- Job: the sliding surface between a ground tube and the sleeve that guides it, in a robot's telescopic shaft.
- Tube: stainless, 15.9 mm outside.
- Sleeve: a recess of 17.15 mm diameter and 27 mm length, between two lips of 16.6 mm bore.
- The tube needs 0.25 mm of play in all, because three such tubes slide together and their places vary.
- Stroke: up to 662 mm, to and fro with each pick.
- Side load: up to 420 N.
- Runs dry above open food, at 5 to 40 °C.
- Must be replaceable without a new sleeve.
- 180 a year.

No lubricant is allowed, so the surface itself must slide, and acetal does that on ground steel. A strip cut from 0.5 mm sheet and rolled into the recess needs no mould and can be pulled out when worn.

The thickness follows from the play: (17.15 − 15.9 − 0.25) / 2 = 0.5 mm. The film's inside is then 16.15 mm, smaller than the 16.6 mm lips, so the tube touches plastic only. The lips still overlap the film's edge by 0.275 mm and hold it in.

It is 26.6 mm wide, which leaves 0.4 mm in the recess. At 420 N the mean pressure is 420 / (15.9 × 26.6) = 1 MPa, light for acetal. The ring stays open by 6°, about 0.9 mm, so it can grow with heat without buckling onto the tube.

CAD program (CadQuery, mm):

```python
"""Outer film."""

import cadquery as cq

OUTER_TUBE = (16, 1.5)
TUBE_GRIND = 0.1
MIDDLE_GUIDE_H = 35
FILM_T, FILM_LIP, FILM_PLAY, FILM_GAP = 0.5, 4, 0.25, 6  # the gap in degrees; of the play, the film's scatter may take 0.08, its recess 0.02 and the tubes' places 0.12


def ground(tube):
    return tube[0] - TUBE_GRIND


def film_width(height):
    return height - 2 * FILM_LIP - 0.4


tube = OUTER_TUBE
height = MIDDLE_GUIDE_H

film = (
    cq.Workplane("XZ")
    .moveTo((ground(tube) + FILM_PLAY + FILM_T) / 2, height / 2)
    .rect(FILM_T, film_width(height))
    .revolve(360 - FILM_GAP, (0, 0, 0), (0, 1, 0))
    .rotate((0, 0, 0), (0, 0, 1), FILM_GAP / 2)
)

result = film
```
